- Protects a brittle ring magnet on a motor shaft, and must hold its pieces if it cracks.
- Magnet: samarium-cobalt, 9.97 mm outside, 6.05 inside, 44 long, 8,400 kg/m³, magnetised across with two poles.
- The sleeve is slid over the magnet and bonded along its whole length.
- A ring 11 mm across stands against each end.
- The rotor turns inside a 12 mm stator bore at up to 60,000 rpm. Every tenth of a millimetre between magnet and stator costs torque.
- 300 a year.

A magnetic steel would short the two poles across the sleeve. Titanium grade 5 does not, and its high electrical resistance keeps eddy currents down.

The wall is 0.5 mm, 10 inside and 11 outside, which leaves a 0.5 mm air gap to the stator. If the magnet breaks up, its pieces press outwards with about 2.1 MPa at 60,000 rpm. The hoop stress is then 2.1 x 5 / 0.5 = 21 MPa, plus about 5 MPa from the sleeve's own mass. Titanium carries that many times over, so handling and machining set the wall.

A tube this thin would distort if bored last. I drill and ream it in the solid bar, turn it, and grind the outside on a mandrel. The bore is 0.03 over the magnet for the adhesive, and its ends are broken by 0.15 so that they do not scrape the glue off.

The part in CadQuery (millimetres):

```python
"""Magnet sleeve."""

import cadquery as cq

CORE_L = 44
MAGNET_D = 10
ROTOR_D = 11

result = (
    cq.Workplane("XY")
    .circle(ROTOR_D / 2)
    .circle(MAGNET_D / 2)
    .extrude(CORE_L)
    .faces("|Z")
    .edges(cq.selectors.RadiusNthSelector(0))
    .chamfer(0.15)
)
```
